Design the cap that closes the motor end of a linear robot. Datum: body's end face x 0, outward positive; centreline y 0; base z 0; mm.
- Body: 136 wide, walls to z 57; a groove 3 deep along each side, z 13 to 27; M4 threads at y ±58, z 20.
- The top cover ends at x −15.5, top z 76 to y ±36.5, falling to 69.5 at ±61.5. The gap behind it must be closed.
- Two M4 cover screws at x −22.5, y ±24.5 pass through on shoulders 6 in diameter, 3 long, and clamp metal only.
- Two 10 mm leads leave at y ±29, z 42. Their plugs, 16 × 16 and 40 × 14 with 1.5 keys, must pass through; a grommet made to suit closes the opening.
- A later version has both leads leaving upward near the middle, each tied with a 4.8 mm tie.
- 1,500 a year; V-0 if plastic.

The gap behind the cover makes this more than a plate: a hood reaches 15 mm over the body, 0.5 mm above its walls. Such a shape, with openings on two sides, is moulded in ABS V0 with 2 mm walls and 1° of draft. Where the tab runs over the hood the roof is thicker, up to 4.8 mm along the tab's edges, and may show sink marks there.

The lead window is a round-ended slot, 78 × 20 mm. Its height passes the thicker plug with its key, 17.5 mm, and its width the 40 mm plug, so neither has to be cut off.

For upward leads there are two U-shaped knock-outs, 13 mm wide, in the top. Their grooves leave about 1 mm of plastic, so they stay shut until needed. Toward the tab the roof is 3 mm thick, and a flap still joined there would not break out cleanly, so a straight groove 2 mm deep closes each U, from x −13.5 to −12.3. Beside each is a 5 × 9 mm window for a tie. One slide forms these and the grooves.

A 3 mm tab lies on the cover, with 6.8 mm holes that let the screws' shoulders press on the metal. The two body screws sit in bosses with sunk heads.

CAD program (build123d, mm):

```python
"""Motor cap."""

import math
from build123d import *

def both_sides(half):
    """A symmetric outline from its right half, listed from the bottom up."""
    return [*half, *mirrored(half)]


def mirrored(corners):
    return [(-y, z, r) for y, z, r in reversed(corners)]


SIDES = (-1, 1)
COARSE_M4 = 4.8  # holes for the two body screws, with room for the cap to settle
WIDTH = 136
HEIGHT = 83
HALF = WIDTH / 2
CAP_T, HOOD_L = 4, 15
AXIS_Z = 37
FRAME_H = 57
GROOVE_Z0, GROOVE_Z1, GROOVE_DEPTH = 13, 27, 3
SIDE_GROOVE = [(HALF, GROOVE_Z0, 1), (HALF - GROOVE_DEPTH, GROOVE_Z0 + 1, 1), (HALF - GROOVE_DEPTH, GROOVE_Z1 - 1, 1), (HALF, GROOVE_Z1, 1)]
CAP_SCREWS = [(s * 58, 20) for s in SIDES]
COVER_Z = 76
CROWN_Y = 36.5
COVER_EDGE_Y, COVER_EDGE_Z = 61.5, 69.5
COVER_SCREW_END, COVER_SCREW_Y = 7.5, 24.5
COLLAR_HOLE = 6.8
CABLE_Y, CABLE_Z = 29, 42  # where they leave the cap
WINDOW_H = 20  # in the motor cap: both plugs pass through it, so the motor is changed with its leads whole
CAP_WALL, CAP_PROUD, CAP_FILLET, DRAFT = 2, 0.5, 0.6, 1
CAP_TOP_Z = COVER_Z + CAP_PROUD
HOOD_GAP = 0.5  # over the frame's walls
CAP_OUTLINE = both_sides([
    (HALF, CAP_PROUD, 1.5), *SIDE_GROOVE, (HALF, FRAME_H + 2, 1), (HALF - 2.5, FRAME_H + 4, 2),
    (COVER_EDGE_Y + CAP_PROUD, COVER_EDGE_Z + CAP_PROUD, 1.5), (CROWN_Y, CAP_TOP_Z, 3)])
ROOM_Y, NOTCH_Z0, NOTCH_Z1 = HALF - CAP_WALL, GROOVE_Z0 - 1.5, GROOVE_Z1 + 1.5
CAP_ROOM = both_sides([
    (ROOM_Y, CAP_PROUD + CAP_WALL, 1), (ROOM_Y, NOTCH_Z0, 1), (ROOM_Y - GROOVE_DEPTH, NOTCH_Z0 + 1, 1), (ROOM_Y - GROOVE_DEPTH, NOTCH_Z1 - 1, 1),
    (ROOM_Y, NOTCH_Z1, 1), (ROOM_Y, FRAME_H - 2, 1), (ROOM_Y - 1.5, FRAME_H, 1), (COVER_EDGE_Y - 1, COVER_EDGE_Z - 1.2, 1),
    (CROWN_Y, CAP_TOP_Z - CAP_WALL, 2)])
CAP_BOSS_D, CAP_CBORE_D, CAP_CBORE_H = 12.6, 8.6, 2.2
CAP_RIB_T, CAP_RIB_H, CAP_RIB_Y = 1.2, 1.5, (-46, 46)
TAB_W, TAB_L, TAB_Z, TAB_LAND, TAB_R = 67, 17, 79, 0.7, 5
TAB_BEVEL_X, TAB_BEVEL_Y, TAB_DRAFT = 4, 3, 0.5
SEAM_W, SEAM_DEPTH, SEAM_L = 1, 0.5, 14
KNOCKOUT_Y, KNOCKOUT_W, KNOCKOUT_X0, KNOCKOUT_X1, KNOCKOUT_GROOVE = 10.5, 13, -13.5, -0.5, 1.2  # left shut; opened for the version whose motor has upright outlets
TIE_WAY_W, TIE_WAY_X, TIE_WINDOW_W, TIE_WINDOW_L = 8, -13, 5, 9
VAULT_W = 38  # cored out under the knock-outs
DOWN = (Align.CENTER, Align.CENTER, Align.MAX)
CUT = Mode.SUBTRACT
TO_MOTOR = (0, 90, 0)
TO_FAR = (0, -90, 0)


def outline(corners):
    with BuildSketch() as shape:
        Polygon(*[c[:2] for c in corners], align=None)
        for radius in {c[2] for c in corners} - {0}:
            fillet([shape.vertices().sort_by_distance((u, v, 0))[0] for u, v, r in corners if r == radius], radius)
    return shape.sketch


def from_above(points, z):
    return Locations(*[(x, y, z) for x, y in points])


def from_end(points, x, facing, z0=AXIS_Z):
    return Locations(*[Location((x, y, z0 + z), facing) for y, z in points])


def drill(d, depth, chamfer_by=0):
    """A hole at each active location."""
    Cylinder(d / 2, depth, align=DOWN, mode=CUT)
    if chamfer_by:
        Cone(d / 2, d / 2 + chamfer_by, chamfer_by, align=DOWN, mode=CUT)


def cap_room(hood):
    """The hollow of a cap, round its screw bosses and ribs."""
    floor = CAP_T - CAP_WALL
    with BuildPart() as room:
        with BuildSketch(Plane.YZ.offset(-hood)):
            add(outline(CAP_ROOM))
        extrude(amount=hood + CAP_T, taper=DRAFT)
        if hood:
            with BuildSketch(Plane.YZ.offset(-hood)):
                with Locations((0, TAB_Z - CAP_WALL - 1)):
                    RectangleRounded(VAULT_W, 6, 1, align=(Align.CENTER, Align.MAX))
            extrude(amount=hood + CAP_T, taper=DRAFT)
        split(bisect_by=Plane.YZ.offset(floor), keep=Keep.BOTTOM)
        fillet(room.edges().group_by(Axis.X)[-1], CAP_FILLET)
        with from_end(CAP_SCREWS, 0, TO_FAR, 0):
            drill(CAP_BOSS_D, floor)
        with BuildSketch(Plane.YZ.offset(floor)):
            with Locations(*[(y, HEIGHT / 2) for y in CAP_RIB_Y]):
                Rectangle(CAP_RIB_T, HEIGHT)
            with Locations((0, CAP_SCREWS[0][1])):
                Rectangle(WIDTH, CAP_RIB_T)
        extrude(amount=-CAP_RIB_H, mode=CUT)
    return room.part


def wedge(x, z, length, angle, down):
    """What lies under a face that starts at (x, z) and rises toward -x by its draft."""
    with BuildPart() as under:
        with BuildSketch(Plane.XZ):
            Polygon((x, z), (x - length, z + length * math.tan(math.radians(angle))), (x - length, z - down), (x, z - down), align=None)
        extrude(amount=WIDTH, both=True)
    return under.part


def tab_screws(hood):
    return [(-hood - COVER_SCREW_END, s * COVER_SCREW_Y) for s in SIDES]


def cap(hood):
    """The hollow shell with its screw holes, and the bevelled tab that lies on the cover."""
    tip = -hood - TAB_L
    tab_foot = [(CAP_T, TAB_W / 2, 0), (tip, TAB_W / 2, TAB_R), (tip, -TAB_W / 2, TAB_R), (CAP_T, -TAB_W / 2, 0)]
    tab_top = [(x + TAB_BEVEL_X * bool(r), y - math.copysign(TAB_BEVEL_Y, y), r / 2) for x, y, r in tab_foot]
    with BuildPart() as body:
        with BuildSketch(Plane.YZ.offset(-hood)):
            add(outline(CAP_OUTLINE))
        extrude(amount=hood + CAP_T + 1, taper=DRAFT)
        split(bisect_by=Plane.YZ.offset(CAP_T), keep=Keep.BOTTOM)
        with BuildSketch(Plane.XY.offset(COVER_Z)):
            add(outline(tab_foot))
        extrude(amount=TAB_LAND)
        for corners, z in ((tab_foot, COVER_Z + TAB_LAND), (tab_top, TAB_Z)):
            with BuildSketch(Plane.XY.offset(z)):
                add(outline(corners))
        loft(ruled=True)
        add(wedge(-hood, COVER_Z, TAB_L + 1, TAB_DRAFT, 1), mode=CUT)
        add(cap_room(hood), mode=CUT)
        with from_above(tab_screws(hood), TAB_Z):
            drill(COLLAR_HOLE, TAB_Z - COVER_Z)
        with from_end(CAP_SCREWS, CAP_T, TO_MOTOR, 0):
            drill(CAP_CBORE_D, CAP_CBORE_H)
            drill(COARSE_M4, CAP_T)
    return body.part


def tie_windows():
    with BuildPart() as windows:
        with BuildSketch(Plane.XY.offset(CAP_TOP_Z + 0.5)):
            with Locations(*[(TIE_WAY_X + 1 + TIE_WINDOW_L / 2, s * COVER_SCREW_Y) for s in SIDES]):
                SlotOverall(TIE_WINDOW_L, TIE_WINDOW_W)
        extrude(amount=-CAP_WALL - 1.5)
    return windows.part


with BuildPart() as motor_cap:
    add(cap(HOOD_L))
    # the hood reaches over the frame's walls
    add(wedge(0, FRAME_H + HOOD_GAP, HOOD_L + 1, DRAFT, HEIGHT), mode=CUT)
    with BuildSketch(Plane.YZ):
        with Locations((0, CABLE_Z)):
            SlotCenterToCenter(2 * CABLE_Y, WINDOW_H)
    extrude(amount=CAP_T, mode=CUT)
    # two U-shaped knock-outs
    with BuildSketch(Plane.XY.offset(TAB_Z)):
        with Locations(*[(KNOCKOUT_X0, s * KNOCKOUT_Y) for s in SIDES]):
            reach = KNOCKOUT_X1 - KNOCKOUT_X0
            SlotOverall(2 * reach, KNOCKOUT_W)
            SlotOverall(2 * (reach - KNOCKOUT_GROOVE), KNOCKOUT_W - 2 * KNOCKOUT_GROOVE, mode=CUT)
            Rectangle(2 * reach, KNOCKOUT_W + 1, align=(Align.MAX, Align.CENTER), mode=CUT)
            Rectangle(KNOCKOUT_GROOVE, KNOCKOUT_W, align=(Align.MIN, Align.CENTER))  # closes the U toward the tab
    extrude(amount=-CAP_WALL, mode=CUT)
    # beside them a channel and a window for a cable tie, and the seam at the tab's root
    with BuildSketch(Plane.XY.offset(TAB_Z)):
        with Locations(*[(CAP_T, s * COVER_SCREW_Y) for s in SIDES]):
            RectangleRounded(2 * (CAP_T - TIE_WAY_X), TIE_WAY_W, 2)
    extrude(amount=CAP_TOP_Z - TAB_Z, mode=CUT)
    add(tie_windows(), mode=CUT)
    with Locations(*[(SEAM_W / 2 - HOOD_L, s * COVER_SCREW_Y, TAB_Z) for s in SIDES]):
        Box(SEAM_W, SEAM_L, SEAM_DEPTH, align=DOWN, mode=CUT)

result = motor_cap.part
```
